Two loudspeakers sit under the flat top of an indoor robot, behind fields of 2 mm holes where guests may spill drinks. Each field needs a barrier that lets sound out and keeps drops off the speaker. Datum: robot axis, in the plane of the top.
- Hole centres lie where x is at least 126, y at least 4, and the radius at most 167.5 mm, but none within 6.5 mm of a boss's centre.
- Two screw bosses, 7 mm thick at the root, stand at (127.5, 77) and (160.5, 44).
- It fixes to the plastic underside of the top, round the field.
- It carries no load and must not buzz.
- Two to a robot, 6,000 a year. The other field and its bosses are the mirror image, at negative x.

Sound has to pass and water has to stay out, which a thin water-repellent cloth does. At 0.3 mm it is light enough to move with the air. Adhesive along its edge holds it flat to the plastic, so the edge cannot rattle. The middle stays free and could still tap the plastic between the holes: lay the cloth taut, and listen for buzz on the first robot with a tone swept through the speaker's range at full volume.

The outline follows the hole field with a lap of 3.5 mm beyond the outermost centres: straight edges at x 122.5 and y 0.5, and an arc of 171 mm radius. That leaves 2.5 mm of cloth past each hole's rim to stick down, and at least 1.7 mm beside the notches described below. The three outer corners are rounded by 2 mm so that they do not lift.

The two bosses would hold the cloth off the surface. Each gets a notch 7.6 mm wide, about 0.3 mm clear all round, running out to the nearest edge. The cloth can then be laid in place without threading it over the bosses. The four corners at the notches' mouths stay square, so the adhesive must reach right into them. A steel-rule die cuts the whole shape in one stroke and costs little. The same shape, turned over, serves the other speaker, so half the pieces take their adhesive on the opposite face.

CAD program (CadQuery, mm):

```python
"""Grille mesh, notched round the speaker's bosses. It is drawn in the plane of the robot's top, which rises by 0.115 along y"""

from math import hypot
import cadquery as cq

FAR = 300  # beyond the robot's radius
DISH_SLOPE = 0.115
GRILLE_X = 126
GRILLE_Y = 4
GRILLE_R = 167.5
MESH_T, MESH_LAP, MESH_NOTCH = 0.3, 3.5, 7.6  # water-repellent cloth under each grille
SPEAKER_AT = (144, 60, 927)
SPEAKER_PITCH = 33
SIDES = (-1, 1)


def speaker_screws():
    return [(SPEAKER_AT[0] + k * SPEAKER_PITCH / 2, SPEAKER_AT[1] - k * SPEAKER_PITCH / 2) for k in SIDES]


notches = [
    (x + way * MESH_NOTCH / 2, y * hypot(1, DISH_SLOPE))
    for (x, y), way in zip(speaker_screws(), SIDES)
]

quadrant = (
    cq.Workplane("XY")
    .box(FAR, FAR, MESH_T, centered=False)
    .translate((GRILLE_X - MESH_LAP, GRILLE_Y - MESH_LAP, 0))
)

mesh = (
    cq.Workplane("XY")
    .circle(GRILLE_R + MESH_LAP)
    .extrude(MESH_T)
    .intersect(quadrant)
    .edges("|Z")
    .fillet(2)
)

slots = (
    cq.Workplane("XY")
    .pushPoints(notches)
    .slot2D(2 * MESH_NOTCH, MESH_NOTCH)
    .extrude(MESH_T)
)

result = mesh.cut(slots)
```
